Needed: the nose of a toy robot puppy, 100,000 a year. It sits in a pocket at the tip of a white plastic muzzle and should stand out dark and rounded.

Datum: the centre of a 2.4 mm hole in the pocket's flat floor.
- The pocket is 17.6 mm wide, and widest 1 mm above the hole. It reaches 7.3 mm above the hole and 9.4 mm below it, and narrows toward the bottom like a dog's nose.
- The muzzle slopes, so the pocket is about 7 mm deep at the bottom and only about 1 mm at the top.
- The floor is 1.6 mm thick. The hole can be reached from inside the open head, before the head is closed.
- The nose may stand up to 15 mm forward of the floor.
- It must not turn, and must stay on when a child pulls it with 90 N.
- The toy is used indoors and gets dropped, often on its face.

A screw from inside the head leaves nothing to see or pick at, so the nose is a hollow cap with one boss behind it. I mould it in black ABS; the colour goes right through and cannot wear off.

The outline is 17.4 × 16.5 mm, 0.1 mm inside the pocket all round. Because it is not round, the pocket itself stops it from turning. The shell stands about 9 mm forward with 1.5 mm walls. The boss meets it behind the tip with a wall of about 1.6 mm, so a faint sink can show there; the mould needs a fine grain to hide it.

The 4.6 mm boss has a 1.8 mm hole, 8 mm deep, for a 2.2 mm thread-forming screw. A 6.5 mm screw passes the 1.6 mm floor and has 4.9 mm left, of which 3.1 mm ahead of the point have full thread. At 90 N that thread shears at 90 / (π × 2.2 × 3.1) = 4.2 MPa, far below what ABS bears. A fall on the face presses the rim onto the pocket's floor and does not load the screw.

CAD program (CadQuery, mm):

```python
"""Nose. It points to -x, with z up; the datum, the hole's centre on the pocket's floor, is at (-53, 0, 3)."""

import math
import cadquery as cq

DRAFT = 0.7
PILOT_D = 1.8
BOSS_D = 4.6
NOSE_ROWS = [(-62.5, 0, 0, 4, 4, 2.2, 2, 4), (-61.3, -5, 5, -2, 7, 2.4, 1.7, 4), (-58.5, -7.4, 7.4, -4.6, 8.8, 2.5, 1.6, 4), (-53, -8.7, 8.7, -6.3, 10.2, 2.6, 1.6, 4)]
NOSE_SEAT, NOSE_SCREW_Z = NOSE_ROWS[-1][0], 3


def running(steps):
    """The running total of steps, from 0."""
    run = [0]
    for step in steps:
        run.append(run[-1] + step)
    return run


def place(run, s):
    """How many of the running totals s has reached."""
    return sum(r <= s for r in run)


def section(row, count):
    """Evenly spaced points all round a row's outline."""
    x, y0, y1, z0, z1, above, below, mid = row
    fine = []
    for k in range(241):
        turn = math.pi * k / 240 * -2
        c, s = math.cos(turn), round(math.sin(turn), 9)
        power, high = (above, z1 - mid) if s > 0 else (below, z0 - mid)
        reach = (abs(c) ** power + abs(s) ** power) ** (-1 / power)
        fine.append(cq.Vector(x, (y0 + y1) / 2 + (y1 - y0) / 2 * c * reach, mid + high * abs(s) * reach))
    run = running((b - a).Length for a, b in zip(fine, fine[1:]))
    points = []
    for k in range(count):
        s = run[-1] * k / count
        i = min(place(run, s), 240)
        points.append(fine[i - 1] + (fine[i] - fine[i - 1]) * ((s - run[i - 1]) / (run[i] - run[i - 1])))
    return points


def even(rows, count):
    """Rows at even steps on a cubic spline through the given ones. An end row without width closes the body round."""
    steps = [math.hypot(b[0] - a[0], math.dist(a[1:5], b[1:5]) / 2) for a, b in zip(rows, rows[1:])]
    rates = [[(v - u) / h for u, v in zip(a, b)] for a, b, h in zip(rows, rows[1:], steps)]
    slopes, tips = [*rates, rates[-1]], [row[1] == row[2] for row in (rows[0], rows[-1])]
    for _ in range(30):
        for k in range(1, len(steps)):
            g, h = steps[k - 1], steps[k]
            slopes[k] = [(3 * (h * p + g * q) - h * u - g * v) / (2 * (g + h)) for p, q, u, v in zip(rates[k - 1], rates[k], slopes[k - 1], slopes[k + 1])]
        for k, near, tip in zip((0, -1), (1, -2), tips):
            slopes[k] = [0 if tip and i in (0, 5, 6, 7) else (3 * p - u) / 2 for i, (p, u) in enumerate(zip(rates[k], slopes[near]))]
    run, out = running(steps), []
    first, last = 1.8 * tips[0], run[-1] - 1.8 * tips[1]
    for i in range(count):
        s = first + (last - first) * i / (count - 1)
        k = min(place(run, s), len(steps)) - 1
        t, h = (s - run[k]) / steps[k], steps[k]
        out.append([(1 + 2 * t) * (1 - t) ** 2 * a + t * (1 - t) ** 2 * h * p + t * t * (3 - 2 * t) * b + t * t * (t - 1) * h * q
                    for a, b, p, q in zip(rows[k], rows[k + 1], slopes[k], slopes[k + 1])])
    return out


def rings(rows, inset, skirt):
    """The sections of a body, moved inward by inset. The open end runs on past its rim by skirt."""
    count, stations = 24, min(3 * len(rows), 26)
    grid, out = [section(row, count) for row in even(rows, stations)], []
    for i, ring in enumerate(grid):
        points = []
        for j, p in enumerate(ring):
            along = grid[min(i + 1, stations - 1)][j] - grid[max(i - 1, 0)][j]
            across = ring[(j + 1) % count] - ring[j - 1]
            outward = along.cross(across).normalized()
            points.append(p - outward * inset)
        if i in (0, stations - 1):
            row, way = (rows[-1], 1) if i else (rows[0], -1)
            x = sum(p.x for p in points) / len(points) if row[1] == row[2] else row[0] + way * skirt
            points = [cq.Vector(x, p.y, p.z) for p in points]
        out.append(points)
    return out


def hull(rows, inset=0, skirt=0):
    """The smooth solid through rows."""
    wires = []
    for points in rings(rows, inset, skirt):
        curve = cq.Edge.makeSpline(points, periodic=True, parameters=list(range(len(points) + 1)))
        wires.append(cq.Wire.assembleEdges([curve]))
    return cq.Workplane(obj=cq.Solid.makeLoft(wires))


def post(at, way, length, d, taper=DRAFT):
    """A boss, pin or hole: d across at its start, widening by taper along way."""
    return cq.Solid.makeCone(d / 2, d / 2 + length * math.tan(math.radians(taper)), length, cq.Vector(at), cq.Vector(way))


def pilot(at, way, depth):
    """The cored hole for a thread-forming screw."""
    return post(cq.Vector(at) - cq.Vector(way) * 0.1, way, depth + 0.1, PILOT_D, -0.55)


room = hull(NOSE_ROWS, 1.5, skirt=1).cut(
    cq.Workplane(obj=post((NOSE_SEAT, 0, NOSE_SCREW_Z), (-1, 0, 0), 12, BOSS_D))
)
nose = (
    hull(NOSE_ROWS)
    .cut(room)
    .cut(cq.Workplane(obj=pilot((NOSE_SEAT, 0, NOSE_SCREW_Z), (-1, 0, 0), 8)))
)

result = nose
```
